- One of two handles of a walk-behind planter. It also carries half of the sliding seedling platform.
- Datum: the centre of its foot, on a beam face whose normal leans 28° back from vertical.
- Grip and clutch lever: made for 25 mm tube. The grip's end is 606 mm behind and 463 mm above the datum. The last 220 mm points rearward, 2° below level.
- Platform guide rods cross the handle at two points: 39 mm behind and 189 above, and 257 behind and 423 above. Equal brackets, 62 mm from rod axis to tube axis, must hold both, with the tube behind the rods.
- Load: 200 N from the hand, down or sideways, on the grip or on a loop handle 609 mm behind and 722 mm above the datum; and 200 N of platform.
- Outdoors; 400 a year.

Grip and lever fix the diameter at 25 mm. Equal brackets fix the middle of the tube: it has to run parallel to the line through both guide rods, 62 mm away. That line leans 43° back from vertical, while the foot stands square to its beam at 28°.

So the tube has three straights in one plane: 150, 463 and 220 mm between corners, with bends of 15° and 49°. Both have a 50 mm radius, twice the diameter, so one bending tool does them.

The wall is 2.5 mm, for 906 mm³. The worst load is a sideways push on the loop, 924 mm up the foot's line: 200 N x 924 mm = 185 N m. With the platform's 51 N m square to it, the foot sees 192 N m, or 212 MPa. S235 would leave a factor of only 1.1. S355 leaves 1.7, which suits a part that people haul on.

The part in build123d (millimetres):

```python
"""Handle tube. The origin is the centre of its foot; x points forward and y up."""

import math
from build123d import *

V = Vector


def polar(r, a):
    return V(r * math.cos(math.radians(a)), r * math.sin(math.radians(a)))


BEAM = V(-592, 140)
HANDLE_D = 25
HANDLE_A = 133
HANDLE_FOOT_A = 118
HANDLE_FOOT = BEAM + polar(20, HANDLE_FOOT_A)
HANDLE_KINK = HANDLE_FOOT + polar(150, HANDLE_FOOT_A)
HANDLE_TOP, GRIP_A, GRIP_END = HANDLE_KINK + polar(463, HANDLE_A), 182, 220


def handle_path():
    return [q - HANDLE_FOOT for q in (HANDLE_FOOT, HANDLE_KINK, HANDLE_TOP, HANDLE_TOP + polar(GRIP_END, GRIP_A))]


points = handle_path()
d = HANDLE_D
wall = 2.5
r = 50

with BuildPart() as tube:
    with BuildLine() as path:
        FilletPolyline(*points, radius=r)
    with BuildSketch(Plane(points[0], z_dir=V(points[1]) - V(points[0]))):
        Circle(d / 2)
        Circle(d / 2 - wall, mode=Mode.SUBTRACT)
    sweep(path=path.wire())

result = tube.part
```
